Two cables, each 2 mm thick, run side by side from a robot's forearm into its palm through a 7 mm hole in an aluminium wall 12.5 mm thick. They arrive with their plugs already fitted, and the plugs need the whole hole to pass. Afterwards the cables must be kept off the metal edges, as the wrist bends them at the mouth thousands of times. On the palm side a cable tie, 6 mm across when tight, is drawn round both; it must not slip through when someone tugs at the harness. The place is dry, and 100 sets are made a year.

The lining has to go in after the cables, so it is a sleeve with a slit along its whole length. The slit is 1 mm wide, and the 2 mm cables go through it one after the other. A slit of 2.2 mm would let them in freely, but it stays open in the hole: a cable could slip back into it, as it is 0.2 mm wider than the cable, and rub on the wall's metal edges. So the sleeve, before it goes into the hole, is sprung open by a little over 1 mm for each cable, which strains the PA12 by about 2%, and a cable lying across the slit sinks only 0.13 mm into the 0.85 mm wall of the sleeve.

The outside is 6.9 mm, which leaves 0.05 mm for glue in the 7 mm hole. The bore is 5.2 mm. Two cables side by side need a little over 4, so they can slide, yet the 6 mm tie is stopped; the glue holds the sleeve against that pull. The sleeve is 12.5 mm long, the full depth of the wall, so the metal edges stay bare only at the slit, where a cable can't reach them. A flange 7.8 mm across and 0.8 mm thick sets its depth.

Both mouths of the bore are chamfered, 0.4 mm at the flange and 0.3 at the other end, where the cables bend over them. PA12 is smooth and tough enough for rubbing, and powder printing makes the thin slit sleeve in one piece without a tool.

CAD program (build123d, mm):

```python
"""Palm bush."""

from build123d import *

GLUE_GAP = 0.05
BULKHEAD_X = (-32, -19.5)
BUSH_HOLE, BUSH_BORE, BUSH_FLANGE, BUSH_SLIT = 7, 5.2, (7.8, 0.8), 1  # the harness's plugs pass the bare holes; slit bushes are then sprung over its 2 mm cables, which can't slip back out
PLANES = {"X": Plane.YZ, "Y": Plane.XZ, "Z": Plane.XY}
X, Y, Z = Vector(1, 0, 0), Vector(0, 1, 0), Vector(0, 0, 1)
FAR = 200


def poly(*corners):
    """A polygon; a corner (u, v, r) is rounded."""
    face = Face(Wire.make_polygon([c[:2] for c in corners]))
    for u, v, r in (c for c in corners if len(c) > 2 and c[2]):
        face = face.fillet_2d(r, [face.vertices().sort_by_distance((u, v, 0))[0]])
    return face if face.normal_at().Z > 0 else -face


def rect(u0, u1, v0, v1, r=0):
    return poly((u0, v0, r), (u1, v0, r), (u1, v1, r), (u0, v1, r))


def level(axis, at):
    """The sketch plane square to an axis. Outlines are given in (y, z), (x, z) or (x, y)."""
    return PLANES[axis].offset(-at if axis == "Y" else at)


def pad(outline, axis, lo, hi, mode=Mode.ADD, frame=Location()):
    return extrude(frame * (level(axis, lo) * outline), amount=hi - lo, dir=(frame * Pos({"X": X, "Y": Y, "Z": Z}[axis])).position - frame.position, mode=mode)


def cut(outline, axis, lo=-FAR, hi=FAR, frame=Location()):
    pad(outline, axis, lo, hi, Mode.SUBTRACT, frame)


def turn(*profile, at=Location(), mode=Mode.ADD):
    """Revolves an outline of (radius, height) about z."""
    revolve(at * (Plane.XZ * poly(*profile)), Axis(at), mode=mode)


def span(pair):
    return pair[1] - pair[0]


length = span(BULKHEAD_X)

r, bore, (flange, rim) = BUSH_HOLE / 2 - GLUE_GAP, BUSH_BORE / 2, BUSH_FLANGE
with BuildPart() as p:
    turn((bore, 0.6 - length), (bore + 0.3, -length), (r - 0.1, -length), (r, 0.4 - length), (r, 0), (flange / 2, 0), (flange / 2, rim), (bore + 0.4, rim), (bore, rim - 0.4))
    cut(rect(0, FAR, -BUSH_SLIT / 2, BUSH_SLIT / 2), "Z")

result = p.part
```
